A floating slide is partly lifted by a spring, and a sensor reads its height. One small part passes the spring's force to the slide and gives the sensor its target.

Datum: an M3 thread in the slide's front face; x to the right, y forward, z up.

- The slide's front face is 8 mm wide; its flanks slope back to x ±14 at y -9.
- A stop screw enters the thread. Its shoulder must seat at y 6.5.
- The spring, 6.5 mm outside, pushes up at x 15.5, y 2.5, with its top at z -3 and up to 13.5 N. An M3 rod runs up through it and is already in place when this part is fitted from the front.
- The inductive sensor, 8 mm across, looks down at x -15.5, y 2.5, from z 7.5. It reads 0 to 5 mm. The slide rises 4 mm.
- Room: x ±22, forward to y 10.9.

Clean, closed space. 200 a year.

The sensor settles the material: it reads mild steel strongly and aluminium weakly, so the yoke is S235, milled and blackened.

It is a bar 41 mm wide and 6 mm thick. Its top lies at z 3, so the sensor's gap runs from 4.5 mm with the slide down to 0.5 mm with it up: inside the range, and never touching.

The middle is 6.5 mm deep, which puts the stop screw's shoulder where it belongs, so one screw does both jobs. The back is hollowed to follow the slide's nose with 0.9 mm at the flanks. The hollow's 3.3 mm corner radii need that much: with 0.4 mm they would meet the nose's edges 0.07 mm before the back seats flat. Here they start 0.13 mm outside those edges. On the right a 3.5 mm slot, open to the back, lets the yoke pass over the standing rod.

The weak point is twist. The spring makes 13.5 x 15.5 = 0.21 N m about the single screw, and only clamping friction resists it. At 3 mm radius and 0.15 friction that takes about 470 N of clamp, so the screw must be tightened properly.

The model, in CadQuery:

```python
"""Spring yoke. The counter-spring lifts its right end; the probe reads its left end.

Here y runs to the back, and the brief's datum lies at (0, -15, 184).
"""

import cadquery as cq

STUD_Z = (154.5, 184)
STUD_BORE = 3.2
YOKE_FRONT = -21.5
SLIDE_HALF = 14
SLIDE_NOSE = (4, -15, -6)
LOAD_AT = (15.5, -17.5)
YOKE_Z = (181, 187)

nose, front, cheek = SLIDE_NOSE
wing, back = 20.5, -12.5
play = 1.4  # along x; it keeps the hollow's corner radii off the nose's edges, so that the back seats flat
flank = nose + (SLIDE_HALF - nose) * (back - front) / (cheek - front)
height = YOKE_Z[1] - YOKE_Z[0]

body = (
    cq.Workplane("XY", origin=(0, 0, YOKE_Z[0]))
    .polyline([
        (-wing, YOKE_FRONT), (wing, YOKE_FRONT), (wing, back), (flank + play, back), (nose + play, front),
        (-nose - play, front), (-flank - play, back), (-wing, back),
    ])
    .close()
    .extrude(height)
    .edges("|Z").edges("<X or >X").fillet(2)
)
hollow_corners = cq.selectors.BoxSelector(
    (-nose - play - 0.1, front - 0.1, YOKE_Z[0]), (nose + play + 0.1, front + 0.1, YOKE_Z[1])
)
body = body.edges("|Z").edges(hollow_corners).fillet(3.3)

load_slot = (
    cq.Workplane("XY", origin=(LOAD_AT[0], (LOAD_AT[1] + back) / 2, YOKE_Z[0]))
    .slot2D(back - LOAD_AT[1] + 3.5, 3.5, 90)
    .extrude(height)
)
stud_hole = (
    cq.Workplane("XZ", origin=(0, YOKE_FRONT, STUD_Z[1]))
    .circle(STUD_BORE / 2)
    .extrude(-(front - YOKE_FRONT + 1))
)

result = body.cut(load_slot).cut(stud_hole)
```
